The rear ball bearing of a small mains motor sits in a plastic housing. Something has to fill the space between them, hold the bearing's outer ring still and keep vibration out of the housing.

- Bearing: 19 mm outside, 6 mm wide; its inner ring is 10.8 mm across at the face and turns at 32,000 rpm.
- Housing bore: 22 mm across and 8 mm deep, with a closed end behind the bearing.
- In front of the bearing, 1 mm from its face, an insulating washer 21 mm across turns with the shaft; it must run free.
- The bearing goes onto the shaft first and is then pushed into the housing together with this part.
- Surroundings: warm air, carbon dust from the brushes, traces of bearing grease.
- The outer ring must not creep round, and nothing may rub on the inner ring.
- 40,000 a year.

Damping and a firm hold in a plain plastic bore point to a rubber cup. NBR stands the grease. It is pressed in a mould from a weighed charge.

The sleeve's wall is 1.72 mm and the gap between bearing and bore is 1.5 mm, so the rubber is squeezed by about 13 %. That grips the outer ring and takes up the moulded bore's tolerance. The squeeze is shared: the cup is 18.8 mm inside for the 19 mm bearing, and 22.24 mm outside for the 22 mm bore.

A floor 1.5 mm thick lies between the bearing and the closed end and cushions it lengthwise. Its 14 mm hole keeps the rubber away from the 10.8 mm inner ring, so only the standing ring touches it. The whole cup is 6.5 mm long before it is fitted, and the bore is 8 mm deep.

Rubber keeps its volume, though. Fitting squeezes the sleeve's section from 110.9 to 96.6 mm², so it grows by about 15 % toward the open end. A sleeve as long as the bearing is wide, 6 mm, can grow to 6.9 mm. Its rim then stands 0.4 mm out of the bore and only 0.1 mm from the turning washer, which is less than the moulding's tolerance. The sleeve is therefore 5 mm long and starts 1 mm behind the bearing's face. Squeezed, it is about 5.7 mm long and stays behind that face.

CAD program (CadQuery, mm):

```python
"""Bearing bush."""

import cadquery as cq

# A profile of (radius, height), revolved about the Z axis; height 0 is the bearing's front face.
# The sleeve starts 1 mm behind that face, as the squeezed rubber grows toward it.
result = (
    cq.Workplane("XZ")
    .polyline([(9.4, 1), (11.12, 1), (11.12, 7.5), (7, 7.5), (7, 6), (9.4, 6)])
    .close()
    .revolve(360, (0, 0, 0), (0, 1, 0))
)
```
